One piece should serve as left and right wall of a bedside drawer: 4,000 a year. Heights count from the bare runner.

The drawer's front and back stand 308 mm apart. Each has four dovetail sockets, 9 mm deep, 14 mm wide at the bottom and narrowing at 14° a side toward the mouth, with a rounded inner end. Their centres are at heights 29, 52.5, 76 and 99.5; the round is centred 4.5 mm from the drawer's outer face. A 6 mm bottom enters the wall by 5 mm, underside at 12.

The wall's lower edge slides on tape 12 mm wide and 0.5 mm thick. More tape hangs overhead at 113.5, and damp can swell the wall 1.2 mm. With the drawer fully open and 4 kg in it, one point of the lower edge carries 62 N. It slides ten times a day for ten years.

The lower edge is the sliding face, so the wall is ash, hard enough to run on tape without a facing. At 12 mm thick it uses the tape's full width. It is 111.5 mm high, from 0.5 to 112, which leaves 1.5 mm overhead for 1.2 mm of swelling.

The tails are 9 mm long and 13.8 mm wide at the tip, 0.2 mm less than the sockets, for glue. They are rounded on the inside to fill the sockets as the cutter leaves them, so nobody squares a corner by hand.

The bottom's groove is 6.5 mm wide and 5.5 mm deep. It runs the whole length between the shoulders, with 11.5 mm of wood below it.

Both ends are alike, so the piece fits left or right. It is sawn and grooved flat, then stood on each end in turn for the tails.

The part in CadQuery (millimetres):

```python
"""Drawer side, lying on its outer face: x along the drawer, y = height above the bare runner, inner face on z = 0."""

import cadquery as cq

DEPTH = 356
HEIGHT = 603
FIT = 0.2  # play in glued joints
OVERHANG, REAR_OVERHANG = 5, 1
LAMINATE_T = 1
CORE_T = 22
TOP_Z = HEIGHT - LAMINATE_T - CORE_T
SIDE_EDGING_T = 3
BACK_T = 4
FRONT_Y = -DEPTH / 2 + OVERHANG + SIDE_EDGING_T  # the plane of drawer front and parting rail
REAR_Y = DEPTH / 2 - REAR_OVERHANG
BACK_Y = REAR_Y - BACK_T
FRAME_T, FRONT_T = 22, 18
RUNNER_Z = 444  # the top of the drawer frame
GAP = 2  # between the drawer and the case back
HEAD_ROOM = 2  # over the front, which swells up to 1.5; the tape leaves 1.5 over the ash sides, which swell 1.2
TAPE_T = 0.5
DRAWER_Y = BACK_Y - GAP  # its rear face: the more of it stays in the case, the lighter it runs
DRAWER_L = DRAWER_Y - FRONT_Y
WALL_T, WALL_H = 12, TOP_Z - FRAME_T - HEAD_ROOM - RUNNER_Z - TAPE_T  # drawer sides
END_T = 15
INSIDE_L = DRAWER_L - FRONT_T - END_T
BOTTOM_T = 6
BOTTOM_Y = 12
GROOVE_W, GROOVE_DEEP = BOTTOM_T + 0.5, 5.5  # takes plywood at its thickest
GROOVE_Y = BOTTOM_Y + GROOVE_W / 2
TAIL_D, TAIL_ANGLE, TAIL_L = 14, 14, 9  # half-blind machine dovetails
TAIL_FIRST, TAIL_PITCH, TAILS, TAIL_IN = 29, 23.5, 4, 4.5  # TAIL_IN: from the outer face to the centre of the round
TAIL_YS = [TAIL_FIRST + k * TAIL_PITCH for k in range(TAILS)]

# tails, rounded on the inside to fill the sockets
below = cq.Workplane("XY", origin=(0, 0, -WALL_T - TAIL_D)).box(
    INSIDE_L + 4 * TAIL_L, WALL_H + TAPE_T, TAIL_D, centered=(True, False, False)
)
tails = (
    cq.Workplane("YZ", origin=(-INSIDE_L / 2 - TAIL_L, 0, 0))
    .pushPoints([(y, -WALL_T) for y in TAIL_YS])
    .slot2D(2 * TAIL_IN + TAIL_D - FIT, TAIL_D - FIT, 90)
    .extrude(TAIL_L, taper=TAIL_ANGLE)
    .cut(below)
)

groove = cq.Workplane("XY").center(0, GROOVE_Y).rect(INSIDE_L, GROOVE_W).extrude(-GROOVE_DEEP)

wall = (
    cq.Workplane("XY", origin=(0, TAPE_T, -WALL_T))
    .box(INSIDE_L, WALL_H, WALL_T, centered=(True, False, False))
    .union(tails)
    .union(tails.mirror("YZ"))
    .cut(groove)
)

result = wall
```
